Behind the control panel of an outdoor robot the switch terminals need a splash-proof enclosure that also houses a radio receiver. It passes through a cover window from y = -135 to 135 mm and z = 243 to 313, with corners of 5 mm radius, and closes against the panel's flat back, on a 1.5 mm foam seal. Fittings reach 36 mm behind the panel. The panel offers four M3 holes at y = ±123, z = 253 and 297. Leads enter from behind through three M25 glands, in line with the fittings at y = -84, -33 and 12, z = 270. The receiver, 60 x 36 x 20 mm, has two M4 threads 44 mm apart; its aerial stands outside, on the panel's front. 150 a year.

An open pan pressed against the panel needs only one gasket, and everything inside stays reachable when it comes off. I laser-cut it from 2 mm 5052 and fold up four walls; this alloy takes the bends well. The corner seams are welded shut, because water would find them.

Outside it measures 269 x 69 mm, which leaves 0.5 mm along the window's four sides. Left square, its corners don't pass: the ends of the walls foul the window's 5 mm radius by 0.03 mm, and a weld that fills the corner square fouls it by 1.4 mm. So the four welded corners are ground to an outside radius of 4.5 mm over their full height; that leaves 0.5 mm there too, and about 1 mm of weld. Standoffs 60 mm long between panel and back set the depth. The walls end 1 mm short of the panel, so the foam is squeezed by a third however tight the screws are. Behind the deepest fitting 24 mm remain, enough for a gland's nut and the bend of a lead.

The back has four 3.4 mm holes for the standoffs, three of 25.4 mm for the glands and two of 4.5 mm for the receiver, which sits at y = 70, clear of the glands. Nobody sees the box, so it stays bare.

The model, in CadQuery:

```python
"""Panel box. It closes in the back of the control panel and holds the receiver; its corner seams are welded shut."""

import cadquery as cq

LEFT = -1
RIGHT = 1
SIDES = (LEFT, RIGHT)
CLEAR = {3: 3.4, 4: 4.5, 5: 5.5, 6: 6.6, 8: 9, 10: 11}  # clearance holes by thread
SKIN = 1.5
GASKET_GAP = 1
TAIL_COVER = (671, 151, 645)
PANEL_Z = 270
PANEL_POSTS = [(y, z) for z in (253, 297) for y in (-123, 123)]
PANEL_WINDOW, PANEL_POST_L, BOX_PLAY = (135, 243, 313), 60, 0.5  # the box behind the panel passes through the window
SOCKET_Y = -84
START_Y = -33
STOP_Y = 12
PLATE = 2
CORNER_R = 4.5  # the welded corners are ground to it, to pass the window's corners
RECEIVER_SCREWS = 44
FOUR_BORES = [(y, z) for y in (-3.5, 3.5) for z in (-3.5, 3.5)]
GLAND_SIZES = {"Motor gland": (16, 20, 22, 9.2, [(0, 0)]), "Phase gland": (25, 30, 28, 5.2, FOUR_BORES), "Twin gland": (25, 30, 28, 6.2, [(-4, 0), (4, 0)]), "Quad gland": (25, 30, 28, 4.2, FOUR_BORES)}
BOX_GLANDS = [(y, PANEL_Z) for y in (SOCKET_Y, START_Y, STOP_Y)]  # in the back of the panel's box

PANEL_BACK = TAIL_COVER[0] + SKIN
BACK_X, RECEIVER_AT = PANEL_BACK - PANEL_POST_L, (70, (PANEL_POSTS[0][1] + PANEL_POSTS[-1][1]) / 2)

half, low, top = PANEL_WINDOW
middle = (low + top) / 2
width, height = 2 * (half - BOX_PLAY), top - low - 2 * BOX_PLAY
depth = PANEL_POST_L - GASKET_GAP + PLATE


def channel(plane, across, length):
    """The back with two opposite walls, bent at an inside radius of one thickness."""
    h, r = across / 2, 2 * PLATE
    return (
        cq.Workplane(plane, origin=(BACK_X - PLATE, 0, middle))
        .moveTo(depth, h)
        .lineTo(r, h)
        .tangentArcPoint((0, h - r), relative=False)
        .lineTo(0, r - h)
        .tangentArcPoint((r, -h), relative=False)
        .lineTo(depth, -h)
        .lineTo(depth, PLATE - h)
        .lineTo(r, PLATE - h)
        .tangentArcPoint((PLATE, r - h), relative=False)
        .lineTo(PLATE, h - r)
        .tangentArcPoint((r, h - PLATE), relative=False)
        .lineTo(depth, h - PLATE)
        .close()
        .extrude(length / 2, both=True)
    )


y, z = RECEIVER_AT
holes = (PANEL_POSTS, CLEAR[3]), ([(y + s * RECEIVER_SCREWS / 2, z) for s in SIDES], CLEAR[4]), (BOX_GLANDS, GLAND_SIZES["Quad gland"][0] + 0.4)

# The flat of the back, between the bends
back = (
    cq.Workplane("YZ", origin=(BACK_X - PLATE, 0, middle))
    .rect(width - 4 * PLATE, height - 4 * PLATE)
    .extrude(PLATE)
)

# The ring adds the ends of the walls, which nearly meet, and their weld, as ground
ring = (
    cq.Workplane("YZ", origin=(BACK_X + PLATE, 0, middle))
    .rect(width, height)
    .extrude(PANEL_POST_L - GASKET_GAP - PLATE)
    .edges("|X")
    .fillet(CORNER_R)
    .faces(">X")
    .workplane(centerOption="CenterOfBoundBox")
    .rect(width - 2 * PLATE, height - 2 * PLATE)
    .cutThruAll()
)

# Folded here only as far as the corners' rounding
# The weld also fills the small gaps between the bends, which stay open here
box = (
    back
    .union(channel("XY", width, height - 2 * CORNER_R))
    .union(channel("XZ", height, width - 2 * CORNER_R))
    .union(ring)
)
for spots, diameter in holes:
    box = box.cut(
        cq.Workplane("YZ", origin=(BACK_X - PLATE, 0, 0))
        .pushPoints(spots)
        .circle(diameter / 2)
        .extrude(PLATE)
    )

result = box
```
